A hand-launched drone of up to 4.9 kg lands by sliding on its belly over grass and stubble. This part takes the wear and gives it something to stand on.

Measured forward from the wing's leading edge and up from the datum, the pod's belly is at z = 3 at x = 50, 1.8 at x = 0, 4 at x = -75 and 8 at x = -136. It is rounded crosswise, with the pod about 120 mm wide. Stay between the pod's seams at x = 94 and x = -136, because a camera looks down just behind. The aircraft balances at x = -113, and nearly all of its 48 N rests on this part when it's parked. Annual need: 60.

The part has to fit a double-curved belly and wear in place of the pod, so it is a separate shell of PA12, powder printed on end against warping and glued on. It is 1.5 mm thick at the centreline and leaves 0.1 mm for the glue.

It runs from x = 80 to -135, inside both seams. It is 76 mm wide as far as x = -55 and narrows to 40 mm at the tail. The front corners have a 24 mm radius, so stubble slides past them.

A rounded belly would rock fore and aft, and the balance point lies far aft. A flat sole, 34 mm wide, therefore runs from x = -70 to -130 and spans the balance point at -113. Its rear end ramps up over the last 4 mm. At x = -130 the sole makes the skid more than 3 mm thick, where most of the parked weight comes.

CAD program (build123d, mm):

```python
"""Belly skid."""

import math
from bisect import bisect
from functools import cache
from itertools import accumulate
from build123d import *

NOSE_X = 184
POD_END = -392
POD_ROWS = [  # x, half width, belly, deck, widest line, fullness above it and below it
    (-398, 10, 118, 138, 128, 2.0, 2.0),
    (-360, 20, 100, 143, 126, 2.3, 2.0),
    (-300, 33, 69, 144, 117, 2.5, 2.1),
    (-240, 44, 37, 145, 103, 2.5, 2.2),
    (-190, 52, 15, 147, 90, 2.5, 2.4),
    (-136, 57, 8, 151, 83, 2.5, 2.5),
    (-75, 60, 4, 153, 80, 2.5, 2.5),
    (0, 61, 1.8, 150, 78, 2.5, 2.5),
    (50, 60, 3, 148, 76, 2.5, 2.5),
    (94, 56, 11, 139, 75, 2.4, 2.4),
    (140, 45, 26, 122, 74, 2.2, 2.2),
    (190, 32, 41, 105, 73, 2.0, 2.0),
]
SKID_NOSE, SKID_W, SKID_T = 80, 76, 1.6
SKID_WAIST, SKID_TAIL, SKID_TAIL_W = -55, -135, 40  # it runs aft past the balance point
SOLE, SOLE_W = [(-50, 4), (-70, 2), (-130, 4), (-134, 8)], 34  # x and z of the flat sole
CUT, KEEP = Mode.SUBTRACT, Mode.INTERSECT


def sin(degrees):
    return math.sin(math.radians(degrees))


def cos(degrees):
    return math.cos(math.radians(degrees))


def between(rows, x):
    """The row at x, on curves that pass through the given rows and never overshoot them."""
    rates = [[(v - u) / (b[0] - a[0]) for u, v in zip(a, b)] for a, b in zip(rows, rows[1:])]
    slopes = [rates[0], *([2 * p * q / (p + q) if p * q > 0 else 0 for p, q in zip(a, b)] for a, b in zip(rates, rates[1:])), rates[-1]]
    k = min(max(bisect([r[0] for r in rows], x) - 1, 0), len(rows) - 2)
    h = rows[k + 1][0] - rows[k][0]
    t = (x - rows[k][0]) / h
    return [(1 + 2 * t) * (1 - t) ** 2 * a + t * (1 - t) ** 2 * h * p + t * t * (3 - 2 * t) * b + t * t * (t - 1) * h * q
            for a, b, p, q in zip(rows[k], rows[k + 1], slopes[k], slopes[k + 1])]


def ring(rows, x, wall=0.0):
    """A body's section across x, or that of its room: two half superellipses that meet at the widest line."""
    row, ahead = between(rows, x), between(rows, x + 1)
    half, z0, z1 = (row[i] + way * wall * math.hypot(1, ahead[i] - row[i]) for i, way in ((1, -1), (2, 1), (3, -1)))
    mid, points = row[4], []
    for high, power, way in ((z1 - mid, row[5], 1), (z0 - mid, row[6], -1)):
        fine = [Vector(x, way * half * math.copysign(abs(cos(t)) ** (2 / power), cos(t)), mid + high * abs(sin(t)) ** (2 / power)) for t in range(181)]
        run = [0, *accumulate((b - a).length for a, b in zip(fine, fine[1:]))]
        for k in range(10):
            i = bisect(run, s := run[-1] * k / 10) - 1
            points.append(fine[i] + (fine[i + 1] - fine[i]) * ((s - run[i]) / (run[i + 1] - run[i])))
    return Face(Wire([Edge.make_spline(points[15:] + points[:16], [(points[16] - points[14]) / 2] * 2, parameters=list(range(21)), scale=False)]))


def hull(rows, x0, x1, count, wall=0.0):
    return Solid.make_loft([ring(rows, x0 + (x1 - x0) * k / count, wall).outer_wire() for k in range(count + 1)])


@cache
def pod_skin():
    return hull(POD_ROWS, POD_END - 2, NOSE_X + 4, 28)


with BuildPart() as skid:
    with BuildSketch(Plane.XY.offset(-5)) as plan:
        edge = [(SKID_NOSE, SKID_W / 2), (SKID_WAIST, SKID_W / 2), (SKID_TAIL, SKID_TAIL_W / 2)]
        Polygon(*edge, *[(x, -y) for x, y in edge[::-1]], align=None)
        fillet(plan.vertices().group_by(Axis.X)[-1], 24)
        fillet(plan.vertices().group_by(Axis.X)[0], 3)
    extrude(amount=40)
    add(pod_skin().moved(Pos(0, 0, -SKID_T)), mode=KEEP)
    with BuildSketch(Plane.XZ):
        Polygon(*SOLE[::-1], (SOLE[0][0], 15), (SOLE[-1][0], 15), align=None)
    extrude(amount=SOLE_W / 2, both=True)
    add(pod_skin().moved(Pos(0, 0, -0.1)), mode=CUT)

result = skid.part
```
